- Base of the bracket that keeps a travel gearmotor from turning round its axle. One stands on each of a crane's two carriages, which are mirror images.
- Datums: driven wheel's axis along the beam; rail's centre across it.
- Beam: flat top, wall 8, inboard edge at 125. It has a Ø22 hole 115 toward the girder and 90 inboard, and a Ø16 hole 30 toward the girder and 68 inboard.
- Two upright ears are welded on top: 10 thick, 56 wide, centred 125 inboard, inner faces 40 each side of the wheel's axis.
- Room: gearbox face at 160 inboard; the gearbox's lug passes 37 above the beam.
- Load: 300 N m at starting, on a 270 mm arm, gives 1.1 kN either way along the beam, 65 above it.
- 600 a year.

The ears are centred on the beam's edge, so half of each would stand on air. This plate carries them out to 156 mm, 31 past the edge and 4 short of the gearbox. It runs 10 mm past the outer ear for the weld.

One M20 bolt clamps it. The push passes 35 mm beside that bolt and would slowly turn the plate round it, so a Ø16 dowel, 88 mm away, holds the direction. Its hole is reamed 0.03 under size after the ears are welded, because the heat would pull a finished hole out of place.

At 20 mm the plate gives the dowel a long seat and still passes under the gearbox's lug. Tipping asks little of the bolt: 1,110 × 65/35 = 2.1 kN, taken about the plate's end.

S355 is laser-cut to a stepped outline, narrower where only an ear stands. The blank is flat and alike on both faces, so turned over it serves the other carriage.

CAD program (CadQuery, mm):

```python
"""Torque plate."""

import cadquery as cq

TORQUE_PLATE_T, TORQUE_LUG_T, TORQUE_PAD_T, TORQUE_EAR_T = 20, 30, 25, 10
TORQUE_BOLT, TORQUE_DOWEL = (-115, 90), (-30, 68)  # from the driven wheel and the rail
DOWEL_GRIP = 0.03

ear = TORQUE_LUG_T / 2 + TORQUE_PAD_T + TORQUE_EAR_T + 10
result = (
    cq.Workplane("XY")
    .polyline([(-150, 45), (0, 45), (0, 92), (ear, 92), (ear, 156), (-150, 156)])
    .close()
    .extrude(TORQUE_PLATE_T / 2, both=True)
    .edges("|Z and (not (>X and >Y))")
    .fillet(10)
    .edges("|Z and >X and >Y")
    .fillet(5)
    .faces(">Z")
    .workplane(origin=(0, 0, 0))
    .pushPoints([TORQUE_BOLT])
    .hole(22)
    .pushPoints([TORQUE_DOWEL])
    .hole(16 - DOWEL_GRIP)
)
```
